Last pinion of a micro servo's gear train. It is joined to a wheel, turns with it on a fixed pin and drives the output. Datum: the pinion's lower end, z up (mm).

- Pin: hardened, Ø1.2, through the full length. Play here shows at the output, so keep it under 0.01.
- Its own wheel: hardened steel, bore Ø3.0, z 0 to 1.0, fitted from below up to a positive stop. The joint carries 0.12 N m.
- Output wheel: 33 teeth, module 0.3, 20°, profile shift -0.5, centres 6.3, face z 1.1 to 3.1. Tooth play about 0.014.
- Between the gear below and the ceiling there is 3.3 in all; leave 0.1 end play.
- Side load 109 N at 0.40 N m on the output, with frequent reversals, greased.
- Yearly need: 5,000.

The mesh fixes 9 teeth: 2 x 6.3 / 0.3 is 42, less 33. A shift of 0.5 clears undercut, which needs 0.47, and puts the root circle at 2.25, so 0.52 of steel surrounds the bore.

The blank is 42CrMo4, hobbed, hardened through and tempered, so that the tips stay tough under reversals. Over the lowest 1.0 the teeth are ground down to stubs of Ø3.022. They are 0.022 tight in the wheel and hold by friction, since stubs can't bite into a hardened bore. Where the full teeth begin, at Ø3.48, they form the stop for the wheel.

The length is 3.2, which leaves the 0.1 of end play and 2.2 of full teeth for the output's 2.0 face. Each tooth is thinned by 0.007. The bore is 1.208, lapped to a gauge after pressing because the press closes it slightly. Cones of 0.15 lead pin and wheel in.

The model, in CadQuery:

```python
"""Pinion 3."""

from math import acos, asin, cos, pi, radians, sin, tan
import cadquery as cq

FINE_LEAD_IN = 0.15
MODULE, PRESSURE_ANGLE, ROOT_R = 0.3, 20, 0.1
CLOSE_MESH = 0.007
TOPPING = 0.06


class Gear:
    def __init__(self, teeth, shift, thinning, topping=0):
        self.teeth = teeth
        self.shift = shift
        self.thinning = thinning
        self.topping = topping


PINION_3 = Gear(9, 0.5, CLOSE_MESH, TOPPING)


def tip_d(gear):
    return MODULE * (gear.teeth + 2 + 2 * gear.shift) - 2 * gear.topping


PIN_D = 1.2
CEILING_Z = 25.3
MIDDLE_BOSS_Z = 20.2
BORE_PLAY = 0.008
PINION_BORE_D = PIN_D + BORE_PLAY
HARD_PRESS = 0.022
END_PLAY = 0.05
SEAT_3_D = 3
PINION_1_L = 1.8
WHEEL_3_FACE = 1
PINION_1_Z = MIDDLE_BOSS_Z
PINION_3_Z = PINION_1_Z + PINION_1_L + END_PLAY
PINION_3_L = CEILING_Z - END_PLAY - PINION_3_Z


def teeth(gear):
    """Outline of a spur gear, with a tooth on +x: involute flanks, radial below the base circle, and rounded roots."""
    angle = radians(PRESSURE_ANGLE)
    pitch_r, tip_r = MODULE * gear.teeth / 2, tip_d(gear) / 2
    base_r, root_r = pitch_r * cos(angle), pitch_r - (1.25 - gear.shift) * MODULE
    thickness = MODULE * (pi / 2 + 2 * gear.shift * tan(angle)) - gear.thinning
    step, swing = 2 * pi / gear.teeth, asin(ROOT_R / (root_r + ROOT_R))
    foot_r = (root_r + ROOT_R) * cos(swing)

    def polar(r, a):
        return (r * cos(a), r * sin(a))

    def flank(r, side, k, turn=0):
        roll = acos(min(base_r / r, 1))
        half = thickness / (2 * pitch_r) + tan(angle) - angle - tan(roll) + roll
        return polar(r, k * step + side * (half + turn))

    def root(side, k):
        return flank(root_r, side, k, swing)

    involute = [base_r + (tip_r - base_r) * share for share in (0, 0.08, 0.2, 0.45, 0.7, 1)]
    outline = cq.Workplane("XY").moveTo(*flank(tip_r, -1, 0))
    for k in range(gear.teeth):
        outline = (
            outline
            .threePointArc(polar(tip_r, k * step), flank(tip_r, 1, k))
            .spline([flank(r, 1, k) for r in involute[-2::-1]], includeCurrent=True)
            .lineTo(*flank(foot_r, 1, k))
            .tangentArcPoint(root(1, k), relative=False)
            .threePointArc(polar(root_r, (k + 0.5) * step), root(-1, k + 1))
            .tangentArcPoint(flank(foot_r, -1, k + 1), relative=False)
            .lineTo(*flank(base_r, -1, k + 1))
            .spline([flank(r, -1, k + 1) for r in involute[1:]], includeCurrent=True)
        )
    return outline.close()


def lead_in(z, d, way, size):
    """The cone that breaks the mouth of a bore at height z; way is 1 if the bore runs up from there."""
    corners = [(0, z), (d / 2 + size, z), (d / 2 - size, z + 2 * way * size), (0, z + 2 * way * size)]
    return cq.Workplane("XZ").polyline(corners).close().revolve(360, (0, 0, 0), (0, 1, 0))


def end_chamfer(z, d, way, size):
    """The ring that breaks the end of a toothed shaft at height z; way is 1 if the shaft runs up from there."""
    corners = [(d / 2 - size, z), (d / 2 + size, z + 2 * way * size), (d / 2 + size, z)]
    return cq.Workplane("XZ").polyline(corners).close().revolve(360, (0, 0, 0), (0, 1, 0))


gear = PINION_3
length = PINION_3_L
bore = PINION_BORE_D
seat_d = SEAT_3_D + HARD_PRESS
seat_l = WHEEL_3_FACE

result = (
    teeth(gear)
    .moveTo(0, 0)
    .circle(bore / 2)
    .extrude(length)
    .cut(lead_in(0, bore, 1, FINE_LEAD_IN))
    .cut(cq.Workplane("XY").circle(tip_d(gear)).circle(seat_d / 2).extrude(seat_l))
    .cut(end_chamfer(0, seat_d, 1, FINE_LEAD_IN))
)
```
